- Carries reagent from a dispenser's valve to its nozzle, and lets the user see air bubbles.
- Datum: the floor of the valve's socket; the tube leaves it level.
- Socket: 5.8 mm across for the first 5.5 mm. Beyond that a clamping ring made for a 6 mm tube grips it.
- Outlet: pointing straight down, its axis 92 mm out from the datum, its end 43 mm below the socket's axis.
- Nozzle: a 4.2 mm shank with a 4.6 mm barb, pushed 6.5 mm into the lower end.
- Support: two pegs inside the bend, made for a centreline radius of 18 mm.
- Pressure 2 bar; acids and solvents inside; steam at 121 °C.
- Yearly need: 20,000.

FEP is clear enough to show bubbles, resists the liquids and stands the steam. It comes as extruded tube, so the part is a cut length, bent warm.

The outside is 6 mm for the clamping ring. A 1 mm wall leaves a 4 mm bore, which the nozzle's 4.2 mm shank stretches slightly to grip. Stress from pressure is small: 0.2 × 2 / 1 = 0.4 MPa. The wall is there for the clamp and for the bend.

One bend is enough. A straight of 74 mm, a quarter turn at 18 mm radius and a straight of 25 mm reach 92 mm out and 43 mm down. The radius is three tube diameters, which lets the warm tube turn without flattening. The developed length is 74 + 28.3 + 25 = 127.3 mm. Both ends are straight, so socket and nozzle enter squarely.

The part in OpenSCAD (millimetres):

```openscad
// Discharge tube. Starts at the origin, on the floor of the valve's socket, along -z and bends toward +x.
// Drawn on end: in use, -z points level outward and +x points down.

$fn = 96;
eps = 0.01;

PORT_Z = 47;  // height of the socket's axis, on the same scale as TUBE_END
SPOUT_X = -141;
LEVER_X = -40;
TUBE_D = 6;
TUBE_WALL = 1;
BEND_R = 18;
TUBE_END = 4;
TUBE_SOCKET = 9;
TUBE_LEGS = [LEVER_X - TUBE_SOCKET - SPOUT_X - BEND_R, PORT_Z - BEND_R - TUBE_END];

// Solid rod along the tube's path, lengthened by extra at both ends
module rod(d, extra = 0) {
    // first leg, along -z
    translate([0, 0, -TUBE_LEGS[0] - eps])
        cylinder(d = d, h = TUBE_LEGS[0] + eps + extra);

    // bend
    translate([BEND_R, 0, -TUBE_LEGS[0]])
        rotate([90, 0, 0])
            rotate([0, 0, 180])
                rotate_extrude(angle = 90)
                    translate([BEND_R, 0])
                        circle(d = d);

    // second leg, toward +x
    translate([BEND_R - eps, 0, -TUBE_LEGS[0] - BEND_R])
        rotate([0, 90, 0])
            cylinder(d = d, h = TUBE_LEGS[1] + eps + extra);
}

difference() {
    rod(TUBE_D);
    rod(TUBE_D - 2 * TUBE_WALL, extra = 1);
}
```
